- Closes the service opening at the rear of a round cast housing on a robot arm.
- The housing's rear face is the datum. It is 224 mm across with a 198 mm opening.
- Six M4 threads, 8 mm deep, lie in that face on a 211 mm circle, the first at 30°.
- Behind the opening is free room; nothing is mounted on this part.
- People work beside the arm, so there must be no sharp edge and no raised screw head.
- It moves with the arm, so weight counts. It must keep out cardboard dust and survive knocks.
- 200 a year.

This is a lid that people can bump into, on an arm that has to carry it. A slice of 6061 bar turned to 224 mm continues the housing's outline, and a 2 mm chamfer takes off the edge.

The rim is 10 mm thick, so the M4 heads sink into 4.5 mm counterbores and lie 0.5 mm below the face. That leaves 5.5 mm under each head, and an M4 x 12 reaches 6.5 mm into the housing. A spigot 197.7 mm across and 3 mm deep centres the cap in the 198 mm opening and puts a step in the path of dust.

The middle needs no such thickness. It is hollowed from inside to a 4 mm skin over a 190 mm circle, which saves about 0.46 kg below the rim's level. Everything but the six counterbored holes is lathe work. The cap is then powder-coated.

The model, in FreeCAD:

```python
"""Upper arm cap."""

import math
import FreeCAD as App
import Part
from FreeCAD import Vector


class Sizes:
    """The named sizes of one piece or unit."""

    def __init__(self, d, screws):
        self.d = d
        self.screws = screws


CLEAR = {3: 3.4, 4: 4.5, 5: 5.5, 6: 6.6, 8: 9, 10: 11, 12: 13.5}
SINK = {3: 6.2, 4: 8, 5: 9.5, 6: 11, 8: 15, 10: 18, 12: 20}
LEAD_IN = 0.5
PILOT = 3
CAP_T = 10
RIM_W = 13
ARM_DRUM = Sizes(d=224, screws=6)


def polar(r, degrees):
    return r * math.cos(math.radians(degrees)), r * math.sin(math.radians(degrees))


def circle_of(pcd, count, start=0):
    return [polar(pcd / 2, start + k * 360 / count) for k in range(count)]


def drill(points, top, d, depth):
    """Cylinders that go down from a level."""
    return [Part.makeCylinder(d / 2, depth, Vector(x, y, top - depth)) for x, y in points]


def spin(outside, bore):
    """Revolves the section between an outside line and a bore line about z."""
    points = [Vector(r, 0, z) for r, z in outside + bore[::-1]]
    section = Part.Face(Part.makePolygon(points + points[:1]))
    return section.revolve(Vector(0, 0, 0), Vector(0, 0, 1), 360)


def cap_screws(h):
    r = h.d / 2 - RIM_W / 2
    return circle_of(2 * r, h.screws, 30)


def round_cap_lines(h):
    """z = 0 lies on the housing; the spigot points down."""
    r = h.d / 2
    spigot = (h.d - 2 * RIM_W - 0.3) / 2
    outside = [(spigot - LEAD_IN, -PILOT), (spigot, -PILOT + LEAD_IN), (spigot, 0),
               (r - LEAD_IN, 0), (r, LEAD_IN), (r, CAP_T - 2), (r - 2, CAP_T)]
    floor = CAP_T - 4
    return outside, [(r - RIM_W - 4, -PILOT), (r - RIM_W - 4, floor), (0, floor), (0, CAP_T)]


def cap_holes(h):
    """Seen from outside the housing's rear, its y is turned round."""
    points = [(x, -y) for x, y in cap_screws(h)]
    return drill(points, CAP_T, CLEAR[4], CAP_T) + drill(points, CAP_T, SINK[4], 4.5)


lines = round_cap_lines(ARM_DRUM)
holes = cap_holes(ARM_DRUM)

cap = spin(*lines)
for hole in holes:
    cap = cap.cut(hole)

result = cap
Part.show(result)
```
